- Side cover of a printer's welded base; also the way in for its compressed air.
- Datum: centre of the side opening, 550 mm wide and about 497 high.
- Frame around it, all in one plane: a 40 mm high tube below, an 80 mm one above, and legs 200 wide at the sides.
- Air fittings stand on the rear leg and begin 42 beyond the opening's edge.
- Three hoses, 8, 6 and 6 mm, must enter near the rear edge of the opening. Their ports lie 41, 171 and 201 above the datum.
- Takes kicks and trolley knocks; removed for service.
- Number: 100 a year, indoor use.

The frame is flat all round, so a flat sheet laid on it is enough: 1.5 mm DC01, laser-cut and painted, without folds. Knocks near its edges pass straight into the tubes behind them; in the middle the sheet gives, and a hard kick can leave a dent.

It measures 610 x 562 with 5 mm corners. That laps each leg by 30 mm and ends 12 mm before the air fittings. Six M5 screws, three in the upper tube and three in the lower, 240 apart, hold it; they sit 12 mm from the edge. Their six 5.5 mm holes lie 269 mm above and 269 below the centre, in each row one in the middle and one 240 to either side; with the three for the hoses alone, the sheet couldn't be screwed on.

Three 16 mm holes for rubber grommets lie 225 mm behind the centre, at the heights of the ports, so the hoses turn in without crossing each other. The grommets keep the cut edge off the hoses. To take the panel right off, the air is shut off and vented, and then the hoses are pulled from their fittings.

CAD program (build123d, mm):

```python
"""Right panel, drawn lying flat about its centre: x runs to the machine's rear, y up and z outward."""

from collections import defaultdict
from build123d import *

BASE_D = 950
PANEL_T = 1.5
SIDE_PANEL_W = 610
PANEL_H = 562
PANEL_Z = 399
PANEL_EDGE = 12  # from the screws to the upper and lower edges
SCREW_PITCH = 240
SCREW_HOLE = 5.5  # clears M5
AIR_UNIT_AT = (850, 440)
AIR_HOLE_Y = 700
REGULATOR_Z = 585
REGULATOR_PORTS = 30
AIR_HOLE_ZS = (AIR_UNIT_AT[1], REGULATOR_Z - REGULATOR_PORTS / 2, REGULATOR_Z + REGULATOR_PORTS / 2)
UP = (0, 0, 1)
RIGHT = (1, 0, 0)
BACK = (0, 1, 0)
CUT = Mode.SUBTRACT
STANDING = (Align.CENTER, Align.CENTER, Align.MIN)


def at(x=0, y=0, z=0, way=UP, across=None):
    """A place whose z axis points along way."""
    return Location(Plane((x, y, z), across or (BACK if abs(Vector(way).X) > 0.01 else RIGHT), way))


def boss(diameter, length, *places, mode=Mode.ADD):
    with Locations(*places or [at()]):
        Cylinder(diameter / 2, length, align=STANDING, mode=mode)


def bore(diameter, depth, *places, lead_in=0):
    boss(diameter, depth, *places, mode=CUT)
    if lead_in:
        with Locations(*places or [at()]):
            Cone(diameter / 2 + lead_in, diameter / 2, lead_in, align=STANDING, mode=CUT)


HOLES = defaultdict(list)  # screw holes by piece; empty here, as this panel's are listed with its hose holes


def screw_holes(builder, piece, pilots=True):
    """Cuts the clearance holes, head seats and tapped holes of the piece. A tapped hole that would leave a thin floor goes through."""
    solid, cuts = builder.part.solids()[0], defaultdict(list)
    for hole in HOLES[piece]:
        point, way = Vector(hole.point), Vector(hole.way)
        place, depth = Location(Plane(point, z_dir=way)), hole.depth
        if hole.kind == "countersink":
            with Locations(place):
                Cone(hole.d / 2, hole.d / 2 - depth, depth, align=STANDING, mode=CUT)
            continue
        if hole.kind == "tapped" and pilots:
            pilot, floor = depth + 2 * hole.pitch, 0.3 * hole.d + 1
            if all(solid.is_inside(point + way * reach) for reach in (depth, pilot + floor)):
                cuts[round(hole.d - hole.pitch, 1), pilot].append(place)
            else:
                depth = pilot + floor + hole.d / 2 if solid.is_inside(point + way * depth) else depth
        cuts[hole.d, depth].append(place)
    for (diameter, depth), places in cuts.items():
        bore(diameter, depth, *places)


piece = "Right panel"
size = (SIDE_PANEL_W, PANEL_H)
vents = 0
holes = [(16, at(AIR_HOLE_Y - BASE_D / 2, z - PANEL_Z)) for z in AIR_HOLE_ZS]
holes += [(SCREW_HOLE, at(x, y)) for x in (-SCREW_PITCH, 0, SCREW_PITCH) for y in (PANEL_EDGE - PANEL_H / 2, PANEL_H / 2 - PANEL_EDGE)]

with BuildPart() as panel:
    with BuildSketch():
        RectangleRounded(*size, 5)
        if vents:
            with GridLocations(90, 14, vents, 6):
                SlotOverall(70, 6, mode=CUT)
    extrude(amount=PANEL_T)
    for diameter, place in holes:
        bore(diameter, PANEL_T, place)
    screw_holes(panel, piece)

result = panel.part
```
